Under the front left arm's hinge on a small folding quadcopter, the ABS shell has an open pocket that needs a closure; 60,000 are wanted a year. Take the hinge screw's axis, where it meets the pocket's flat ceiling, as datum. The pocket runs from 4.95 mm inboard to 4.3 mm outboard and from 11 mm forward to 9.7 mm rearward at its outboard side, 17.1 mm at its inboard side. These sizes run to sharp corners; the pocket's own are rounded to 1 mm, so at the inboard side it ends 16 mm rearward. The shell's underside, with which the closure must be flush, lies 5.5 mm below the ceiling at the inboard wall and rises at 11.5 degrees to 3.6 mm at the outboard wall. A 1.7 mm tapping screw, 14 mm long with a head 3.2 mm wide and 1.4 mm high, enters from below and clamps the hinge. Its head must seat 1.6 mm below the ceiling and stay out of sight from the side.

This piece does two jobs: it fills a hole in the skin, and it passes the hinge screw's clamping force to the pocket's ceiling. A flat lid alone would bend under the screw. So a 1.0 mm skin follows the 11.5 degree underside, and a column 5.8 mm across rises from it to bear on the ceiling. A well 3.8 mm wide takes the screw head and leaves a 1.6 mm floor under it with a 2.0 mm clearance hole. The column's wall round the well is about 1 mm, close to the skin, which limits sink marks. I mould it in ABS to match the shell round it. The outline stands 0.1 mm inside the pocket, and the front edge is cut back to a 0.55 mm gap so that what is left of the gate does not hold the cover off its seat. Everything draws in one direction, so two plates make it.

The part in CadQuery (millimetres):

```python
"""Hinge cover left, placed as in the aircraft: x points outboard (to the aircraft's left), y rearward and z up.

The brief's datum, the screw's axis at the pocket's ceiling, lies at (30, -32, 34.3).
"""

import math
import cadquery as cq

WALL = 1.0
DRAFT = 0.7  # ribs, bosses and inner walls
GATE_ROOM = 0.55  # for what is left of a gate
SHELL_CLEAR = 2.0
SHELL_BOSS = 3.8
DECK_Z = 36.5
FLANK_X = 24.15
SHOULDER_X = 35.7
SHOULDER_END_Y = -21.6
SHOULDER_ROOT_Y = -12.0
FRONT_LUG_Z, FRONT_LUG_RISE = 28.6, 11.5
PIVOT_X = 30.0
PIVOT_Y = 32.0
FRONT_ARM_Z = 36.3


def tan(degrees):
    return math.tan(math.radians(degrees))


def pin(d, z0, z1, draft=DRAFT):
    """A boss or core pin on the pivot's axis, of diameter d at z0, that narrows by draft toward z1."""
    return cq.Workplane(origin=(PIVOT_X, -PIVOT_Y, z0)).circle(d / 2).extrude(z1 - z0, taper=draft)


def tray_bottom(lift=0.0):
    """All above the underside of the front lug."""
    return (
        cq.Workplane("XZ")
        .polyline([
            (15, FRONT_LUG_Z - 9 * tan(FRONT_LUG_RISE) + lift),
            (45, FRONT_LUG_Z + 21 * tan(FRONT_LUG_RISE) + lift),
            (45, 45),
            (15, 45),
        ])
        .close()
        .extrude(100)
    )


LUG_POCKET = [
    (FLANK_X + 0.9, -43),
    (SHOULDER_X - 1.4, -43),
    (SHOULDER_X - 1.4, SHOULDER_END_Y - 0.7),
    (FLANK_X + 0.9, SHOULDER_ROOT_Y - 2.9),
]
LUG_PLATE_Z, LUG_SCREW_Z = FRONT_ARM_Z - 2.0, FRONT_ARM_Z - 3.6


def make_lug_cover_left():
    """Closes the pocket under a front hinge, held by the pivot screw."""
    z0 = FRONT_LUG_Z - 1
    pocket = cq.Wire.makePolygon([cq.Vector(x, y, z0) for x, y in LUG_POCKET], close=True)
    pocket = pocket.fillet2D(1, pocket.Vertices())
    plate = (
        cq.Workplane(obj=pocket)
        .toPending()
        .offset2D(-0.1)
        .extrude(LUG_PLATE_Z - z0, taper=DRAFT)
        .intersect(tray_bottom())
        .cut(tray_bottom(WALL))
    )
    gate = cq.Workplane(origin=(20, -50, 20)).box(20, LUG_POCKET[0][1] + GATE_ROOM + 50, 20, centered=False)
    boss = pin(5.8, FRONT_LUG_Z, LUG_PLATE_Z).intersect(tray_bottom(0.5))
    return (
        plate.cut(gate)
        .union(boss)
        .cut(pin(SHELL_BOSS, z0, LUG_SCREW_Z))
        .cut(pin(SHELL_CLEAR, FRONT_LUG_Z, DECK_Z, draft=0))
    )


result = make_lug_cover_left()
```
